Inside the hollow metal head of a pepper mill, one piece makes the bearing and passes on the loads. Zero is the shoulder on which the head turns.

- Below: a clear neck, 36 mm across and 10 mm tall, narrowing 0.6° a side, on a shoulder 40 mm across. Total play about 0.3 mm.
- Outside: a metal shell, 41 mm over its mouth and 39.4 mm inside. Its edge is at 1.2 mm, its flat inner roof at 46.9 mm, with a 5.5 mm hole.
- Drive plate: 27 × 14 × 2.5 mm with 2 mm corners, underside at 12 mm, turned by this piece with 2 N m. Two 2.5 × 12 mm tapping screws go up through it, 8 mm either side of centre.
- Shaft: 5 mm square up to 41.5 mm at most, then an M5 thread out through the roof. It slides 2.4 mm and needs steadying near the top.

A knob bears on the roof over a ring 5.5 to 9.9 mm across, with up to 200 N. Pepper lies below. 20,000 a year.

The knob's 200 N lands on a thin metal roof, so a hollow column stands right under it. The column is 10.8 mm across with a 7.2 mm bore near the top: 200 / 51 mm² = 4 MPa. Two crossed gussets, 18 mm high, spread the load into the deck.

One ABS injection moulding does all this, with walls of mostly 1.8 mm. Food-contact ABS also runs well enough, dry, on the clear neck.

The skirt's bore is 36.3 mm and tapers like the neck, so the play stays 0.15 mm a side. The deck is at 12 mm. It closes the pepper space and clears the neck by 2 mm, so the rim takes the thrust.

A pocket, 27.3 × 14.3 mm, turns the drive plate by its edges. The screws, in 2 mm pilots, only hold it up. At the column's top the hole shrinks to 5.2 mm and steadies the thread.

The outer rim is 0.9 mm high, 0.3 mm short of the shell's edge, so the shell seats on the column.

The model, in CadQuery:

```python
"""Head liner."""

import cadquery as cq
from math import radians, tan

HEAD_SHELL = 0.8
WALL = 1.8
GLUE, PLAY = 0.2, 0.15  # gap on each side under a shell, and in a moulded seat
DRAFT, BLEND = 0.6, 0.5  # of the mouldings
RIM = 1.2  # black edge under each shell
FLANGE = 0.9  # stops short of the shell's trimmed edge, so that the shell seats on its top
NECK_R = 18
MOUTH_R = 20.5
HEAD_H = 46.5
DECK = 12
COLUMN_BORE_R = 3.6
GUIDE_HOLE = 5.2  # steadies the shaft under the knob, and lets its thread slide through
RIB_ANGLES, RIB_SPAN, RIB_H, RIB_ROOT, RIB_TIP = (60, 120), 36, 18, 1.35, 1
PLATE_L, PLATE_W, PLATE_T, PLATE_CORNER = 27, 14, 2.5, 2
PLATE_SCREW_R = 8
PILOT = 2
PILOT_L = 11
BOSS_R = 2.6
COLUMN_TOP = RIM + HEAD_H - HEAD_SHELL
PLATE_SEAT = DECK + PLATE_T
SLOPE = tan(radians(DRAFT))


def pilots(z, radius):  # two cored holes for tapping screws
    return (
        cq.Workplane("XY", origin=(0, 0, z))
        .pushPoints([(radius, 0), (-radius, 0)])
        .circle(PILOT / 2)
        .extrude(PILOT_L, taper=DRAFT)
    )


def head_hollow():  # the head liner's underside
    bearing, roof = NECK_R + PLAY, COLUMN_TOP - WALL
    profile = (
        cq.Sketch()
        .polygon([
            (0, 0), (bearing + BLEND, 0), (bearing, BLEND), (bearing - DECK * SLOPE, DECK),  # bearing for the neck
            (COLUMN_BORE_R + (roof - DECK) * SLOPE, DECK), (COLUMN_BORE_R, roof),  # room for the shaft
            (GUIDE_HOLE / 2, roof), (GUIDE_HOLE / 2, COLUMN_TOP), (0, COLUMN_TOP), (0, 0),
        ])
        .vertices(">>X[-3]")
        .fillet(BLEND)
    )
    hollow = cq.Workplane("XZ").placeSketch(profile).revolve()
    pocket = (  # the pocket turns the drive plate; the screws only hold it up
        cq.Workplane("XY", origin=(0, 0, DECK))
        .box(PLATE_L + 2 * PLAY, PLATE_W + 2 * PLAY, PLATE_T, centered=(True, True, False))
        .edges("|Z")
        .fillet(PLATE_CORNER)
    )
    return hollow.union(pocket).union(pilots(PLATE_SEAT, PLATE_SCREW_R))


skirt, floor, column = MOUTH_R - HEAD_SHELL - GLUE, DECK + WALL, COLUMN_BORE_R + WALL

# rim; then skirt, deck and the column that bears the knob's load
profile = (
    cq.Sketch()
    .polygon([
        (0, 0), (MOUTH_R - FLANGE * SLOPE, 0), (MOUTH_R, FLANGE), (skirt, FLANGE), (skirt - floor * SLOPE, floor),
        (column + (COLUMN_TOP - floor) * SLOPE, floor), (column, COLUMN_TOP), (0, COLUMN_TOP), (0, 0),
    ])
    .vertices(">>Y[-2]")
    .fillet(WALL / 2)
    .reset()
    .vertices(">>X[-2]")
    .fillet(BLEND)
)
liner = cq.Workplane("XZ").placeSketch(profile).revolve()

rib = (  # gussets
    cq.Workplane("XY", origin=(0, 0, floor))
    .rect(RIB_SPAN, RIB_ROOT)
    .workplane(offset=RIB_H)
    .rect(2 * column, RIB_TIP)
    .loft()
)
for angle in RIB_ANGLES:
    liner = liner.union(rib.rotate((0, 0, 0), (0, 0, 1), angle))

plate_back = (  # back of the plate's pocket
    cq.Workplane("XY", origin=(0, 0, PLATE_SEAT + WALL))
    .placeSketch(
        cq.Sketch().rect(PLATE_L + 2 * WALL, PLATE_W + 2 * WALL).vertices().fillet(PLATE_CORNER + WALL)
    )
    .extrude(-PLATE_T, taper=-DRAFT)
)
bosses = (  # screw bosses
    cq.Workplane("XY", origin=(0, 0, PLATE_SEAT + WALL + PILOT_L))
    .slot2D(2 * PLATE_SCREW_R + 2 * BOSS_R, 2 * BOSS_R)
    .extrude(-PILOT_L, taper=-DRAFT)
)

result = liner.union(plate_back).union(bosses).cut(head_hollow())
```
